Each of a turntable's three axes is held for loading by a bolt pushed by hand. The housing for that bolt is wanted, one design for all three places. Datum: the point in the seat's plane below the nose end, x backward, z up.

- Seat: flat, at least 68 mm wide and back to x = 64, M4 threads at x = 26 and 52, y = ±23. In two of the three places it begins only about 13 and 15 mm behind the nose end, which overhangs there. A 10 mm hole in it at x = 38, y = -11 takes the lead and the tail of the sensor, which is 20 mm long and reaches 3.5 mm below the seat.
- Bolt: 14 mm, axis at z = 20, travel 18 mm. Its 6 mm handle sticks out toward -y, at x = 38 when drawn and x = 20 when home; the housing must stop it at both ends.
- Ball detent: M5 screw from above at x = 50.
- Sensor: M5 x 0.5 from below at x = 38, y = -11. It must see the drawn handle from 0.5 mm.
- The operator must see where the bolt points.
- Load: 750 N sideways on the bolt.
- Indoors, handled daily; 60 a year.

A block on a foot does it all, milled from 6061 bar in four set-ups.

The barrel is 30 mm wide and 38 mm high, which leaves 8 mm of metal beside the 14 mm reamed bore and 11 mm above it for the detent's thread. Its upper edges are rounded to 12 mm for the hand.

A slot 24.1 mm long and 6.1 mm high in the -y side guides the handle, and its round ends are the stops. The sensor's thread opens into this slot right under the drawn handle.

The foot is 60 x 60 x 6 mm. A side load of 750 N at 20 mm height tips it with 15 N m; over screws 46 mm apart that is 330 N, shared by two M4. A line engraved along the top from the nose shows the bolt's direction.

CAD program (build123d, mm):

```python
"""Lock body."""

from types import SimpleNamespace as Sizes
from typing import NamedTuple
from build123d import *

THREAD_PITCH = {3: 0.5, 4: 0.7, 5: 0.8, 6: 1, 8: 1.25, 10: 1.5, 12: 1.75}
TAP_DRILL = {3: 2.5, 4: 3.3, 5: 4.2, 6: 5, 8: 6.8, 10: 8.5, 12: 10.2}
CLEARANCE = {3: 3.4, 4: 4.5, 5: 5.5, 6: 6.6, 8: 9, 10: 11}
COUNTERBORE = {6: 11, 8: 15}
SUNK_HEAD = {3: (6.72, 2), 4: (8.96, 2.5)}  # ISO 10642: head, key
DOWN = (Align.CENTER, Align.CENTER, Align.MAX)


class Holes(NamedTuple):
    """Like holes, drilled from one face. kind: tap (blind), tap through, clear, counterbore, countersink, ream or plain. fine: a fine thread's pitch."""
    kind: str
    size: float
    face: Plane
    spots: list
    depth: float
    head: float = 0
    fine: float = 0


def grid_of(xs, ys):
    return [(x, y) for y in ys for x in xs]


def both(v):
    return (-v, v)


def top(z):
    return Plane.XY.offset(z)


def under(z):
    return Plane((0, 0, z), x_dir=(1, 0, 0), z_dir=(0, 0, -1))


def from_below(spots):
    return [(x, -y) for x, y in spots]


LOCK_L, LOCK_W, LOCK_FOOT, LOCK_BARREL, LOCK_TOP, LOCK_R, LOCK_AXIS = 60, 60, 6, 30, 38, 12, 20
LOCK_SCREWS = grid_of((26, 52), both(23))
BOLT_D = 14
BOLT_TRAVEL = 18
HANDLE_AT = 38
HANDLE_D = 6
DETENT_AT = 50
INDEX_L, INDEX_W, INDEX_DEPTH = 12, 1, 0.4  # the line along the top, from the nose, shows where the bolt points
SENSOR, SENSOR_AT = Sizes(d=5, pitch=0.5, length=20, gap=0.5), (HANDLE_AT, -11)  # under the handle of a bolt that is fully drawn


def drill(groups):
    """Cuts groups of holes into the part that is being built."""
    cuts = []
    for h in groups:
        with BuildPart() as hole:
            Cylinder((CLEARANCE[h.size] if h.kind in ("clear", "counterbore", "countersink") else h.size) / 2, h.depth, align=DOWN)
            if h.kind == "tap":
                Cylinder(TAP_DRILL[h.size] / 2, h.depth + 3 * THREAD_PITCH[h.size], align=DOWN)
            if h.kind == "counterbore":
                Cylinder(COUNTERBORE[h.size] / 2, h.head, align=DOWN)
            if h.kind == "countersink":
                Cone(0, SUNK_HEAD[h.size][0] / 2, SUNK_HEAD[h.size][0] / 2, align=DOWN)
        cuts += [h.face.location * Pos(*spot) * hole.part for spot in h.spots]
    if cuts:
        add(cuts, mode=Mode.SUBTRACT)


LOCK_BODY_HOLES = [Holes("clear", 4, top(LOCK_FOOT), LOCK_SCREWS, LOCK_FOOT), Holes("ream", BOLT_D, Plane.YZ.offset(LOCK_L), [(0, LOCK_AXIS)], LOCK_L),
                   Holes("tap through", 5, top(LOCK_TOP), [(DETENT_AT, 0)], LOCK_TOP - LOCK_AXIS),
                   Holes("tap through", SENSOR.d, under(0), from_below([SENSOR_AT]), LOCK_AXIS - 1, fine=SENSOR.pitch)]
LOCK_SLOT_FACE = Plane((HANDLE_AT - BOLT_TRAVEL / 2, -LOCK_BARREL / 2, LOCK_AXIS), x_dir=(1, 0, 0), z_dir=(0, -1, 0))
LOCK_SLOT = (BOLT_TRAVEL + HANDLE_D + 0.1, HANDLE_D + 0.1)


def index_line(face):
    """Engraves a line along that face's x, from its origin."""
    with BuildSketch(face) as line:
        SlotOverall(2 * INDEX_L, INDEX_W)
    extrude(line.sketch, amount=-INDEX_DEPTH, mode=Mode.SUBTRACT)


with BuildPart() as body:
    Box(LOCK_L, LOCK_BARREL, LOCK_TOP, align=(Align.MIN, Align.CENTER, Align.MIN))
    fillet(body.edges().filter_by(Axis.X).group_by(Axis.Z)[-1], LOCK_R)
    Box(LOCK_L, LOCK_W, LOCK_FOOT, align=(Align.MIN, Align.CENTER, Align.MIN))
    with BuildSketch(LOCK_SLOT_FACE):  # the handle's slot ends the bolt's travel
        SlotOverall(*LOCK_SLOT)
    extrude(amount=-LOCK_BARREL / 2, mode=Mode.SUBTRACT)
    drill(LOCK_BODY_HOLES)
    index_line(top(LOCK_TOP))

result = body.part
```
